Bundles of cable run along the outside of a crane carriage's side beam. They need a rail to be tied to, at any point over a length of about 350 mm.

1. The rail sits on the beam's flat wall, 4 mm structural steel, part of a painted weldment.
2. Cable ties up to 9 mm wide and 2 mm thick must pass behind it, threaded by hand.
3. A snagged bundle may pull outwards with 500 N anywhere along it.
4. It may stand out up to 70 mm from the wall.
5. Quantity: 400 a year.
6. Fixing the rail must not pull the beam out of straight.

The beam must stay straight, so I do not weld along the whole length. The rail touches the wall on three feet only, each 14 mm wide and 165 mm apart. Feet and bar are one flat piece, laser cut from 8 mm S235, so there is nothing to bend or assemble.

The bar is 370 mm long and 10 mm deep, and it stands 10 mm clear of the wall. A 2 mm tie feeds through that gap easily. In all it projects 20 mm.

The worst pull is midway between two feet, over a free length of 151 mm: 500 × 151 / 4 = 18,900 N mm on 133 mm³, or 142 MPa. That is within S235's yield without counting on the bar's continuity over the middle foot. The ends run 13 mm past the outer feet and have slightly rounded corners.

The model, in CadQuery:

```python
"""Tie rail."""

import cadquery as cq

TIE_RAIL_L, TIE_RAIL_W, TIE_RAIL_T, TIE_RAIL_OUT, TIE_RAIL_FOOT = 370, 10, 8, 20, 14

rail = (
    cq.Workplane("XY")
    .center(0, TIE_RAIL_W / 2 - TIE_RAIL_OUT)
    .rect(TIE_RAIL_L, TIE_RAIL_W)
    .extrude(TIE_RAIL_T)
    .edges("|Z")
    .fillet(2)
)

feet = (
    cq.Workplane("XY")
    .center(0, -(TIE_RAIL_OUT - TIE_RAIL_W) / 2)
    .rarray(TIE_RAIL_L / 2 - TIE_RAIL_OUT, 1, 3, 1)
    .rect(TIE_RAIL_FOOT, TIE_RAIL_OUT - TIE_RAIL_W)
    .extrude(TIE_RAIL_T)
)

result = rail.union(feet)
```
